A pair of upright side plates holds the camera in a racing drone's nose. In side view, y runs aft from the frame's centre and z up from the ground.

The deck lies at z = 8.5 to 10 and, where your part stands, ends at y = −37.2. The roof lies at z = 30 to 31.5. Posts 20.00 mm long hold them apart, and their screws should clamp your part too. Both have slots at y = −28.9, 6 × 1.6 mm with round ends.

The camera weighs 5 g and turns on an M2 screw at (−40.5, 20.1), from 4 degrees down to 48 up, held by friction against a 5 mm washer. Its glass reaches 12.2 mm ahead of the pivot, and your part should meet a wall first. A cross spacer with M3 screws must be settable on an 11.5 mm radius about the pivot, from 18 to 50 degrees below straight ahead. 4,000 a year, for crashes on grass.

Both sides can use one flat part, routed from 1.5 mm phenolic laminate to suit the slots.

A tab 5 mm long passes through deck and roof, and the slots' round ends pinch its corners. The shoulders stand 20.08 mm apart, 0.08 mm more than the posts, so tightening the roof clamps the cheek. Round reliefs of 1.6 mm at the tab roots let the shoulders seat without a cutter radius in the corner.

Ahead of the deck the plate drops to z = 7.4, which leaves material under the spacer's slot. The foremost point is at y = −55.2, 2.5 mm ahead of the glass of a level camera, so with the drone level a wall meets the cheek before the glass. A racer flies nose down with its camera tilted up to match, so the front edge runs on up to a horn at z = 28.4. With a nose rounded off just above the pivot, the glass would lead from about 19 degrees, at 30 degrees by 1.4 mm (12.2 against 10.8 mm from the pivot). With the horn, the cheek reaches at least 13.0 mm from the pivot in every direction from straight ahead to 50 degrees up, 0.8 mm more than the glass. The front propellers turn at the horn's height, and their tips pass 3.4 mm outboard of it. The arc slot is 3.2 mm wide for M3. Along the slanting edge below it only about 1.5 mm of rim is left, which is the likely place for a crack.

The pivot hole is 2.2 mm. A 10 mm window opens the plate behind it.

CAD program (FreeCAD, mm):

```python
"""Camera cheek. Drawn flat: its x is the frame's y, and its y the frame's z."""

import math

import FreeCAD as App
import Part
from FreeCAD import Vector

PLATE_T = 1.5
ARM_T = 4
M2_CLEAR = 2.2
M3_CLEAR = 3.2
STANDOFF_L = 20
GRIP_PAD_T = 3
Z_BOTTOM = GRIP_PAD_T
Z_ARM = Z_BOTTOM + PLATE_T
Z_DECK = Z_ARM + ARM_T
Z_BAY = Z_DECK + PLATE_T
Z_TOP = Z_BAY + STANDOFF_L
SLOT_W = 1.6
PIVOT_Y, PIVOT_Z = -40.5, 20.1
TAB_Y, TAB_L = -28.9, 5
CHEEK_NIP = 0.04  # each shoulder stands so far beyond the standoffs, and the top screws clamp the cheeks
CHEEK_REAR, CHEEK_STEP, CHEEK_CHIN = -23.5, -38.2, 7.4
CHEEK_CORNERS = [(CHEEK_REAR, Z_BAY - CHEEK_NIP, 0.5), (CHEEK_REAR, Z_TOP + CHEEK_NIP, 0.5), (-35, Z_TOP + CHEEK_NIP, 1), (-40.6, 22.9, 3), (-51.5, 29.5, 2), (-55.4, 14.7, 2),  # the horn at -51.5 meets a wall before the glass of a tilted camera
                 (-48.6, CHEEK_CHIN, 1.5), (CHEEK_STEP, CHEEK_CHIN, 1), (CHEEK_STEP, Z_BAY - CHEEK_NIP, 0.8)]
CHEEK_WINDOW_D, CHEEK_WINDOW_Y = 10, -30.4
ARC_SLOT_R, ARC_SLOT_FROM, ARC_SLOT_TO = 11.5, 198, 230


def polar(radius, angle):
    a = math.radians(angle)
    return Vector(radius * math.cos(a), radius * math.sin(a), 0)


def arc_slot(center, radius, start, end, width):
    r = width / 2
    middle = (start + end) / 2
    inner = [center + polar(radius - r, a) for a in (start, middle, end)]
    outer = [center + polar(radius + r, a) for a in (start, middle, end)]
    start_tip = center + polar(radius, start) + polar(r, start - 90)
    end_tip = center + polar(radius, end) + polar(r, end + 90)
    wire = Part.Wire([
        Part.Arc(outer[0], outer[1], outer[2]).toShape(),
        Part.Arc(outer[2], end_tip, inner[2]).toShape(),
        Part.Arc(inner[2], inner[1], inner[0]).toShape(),
        Part.Arc(inner[0], start_tip, outer[0]).toShape(),
    ])
    return Part.Face(wire).extrude(Vector(0, 0, PLATE_T))


points = [Vector(y, z, 0) for y, z, radius in CHEEK_CORNERS]
cheek = Part.Face(Part.makePolygon(points + points[:1])).extrude(Vector(0, 0, PLATE_T))
for y, z, radius in CHEEK_CORNERS:
    corner = Vector(y, z, PLATE_T / 2)
    cheek = cheek.makeFillet(radius, [e for e in cheek.Edges if e.CenterOfMass.distanceToPoint(corner) < 1e-3])

cutters = []
for y in (TAB_Y - (TAB_L + SLOT_W) / 2, TAB_Y + (TAB_L + SLOT_W) / 2):  # cutter reliefs at the roots of the tabs
    for z in (Z_BAY - CHEEK_NIP, Z_TOP + CHEEK_NIP):
        cutters.append(Part.makeCylinder(SLOT_W / 2, PLATE_T, Vector(y, z, 0)))
cutters.append(Part.makeCylinder(CHEEK_WINDOW_D / 2, PLATE_T, Vector(CHEEK_WINDOW_Y, PIVOT_Z, 0)))
cutters.append(Part.makeCylinder(M2_CLEAR / 2, PLATE_T, Vector(PIVOT_Y, PIVOT_Z, 0)))
cutters.append(arc_slot(Vector(PIVOT_Y, PIVOT_Z, 0), ARC_SLOT_R, ARC_SLOT_FROM, ARC_SLOT_TO, M3_CLEAR))
for cutter in cutters:
    cheek = cheek.cut(cutter)

# the tabs stand on the shoulders, between the reliefs
tabs = [Part.makeBox(TAB_L, PLATE_T - CHEEK_NIP, PLATE_T, Vector(TAB_Y - TAB_L / 2, z, 0))
        for z in (Z_BAY - PLATE_T, Z_TOP + CHEEK_NIP)]
cheek = cheek.multiFuse(tabs).removeSplitter()

result = cheek
Part.show(result)
```
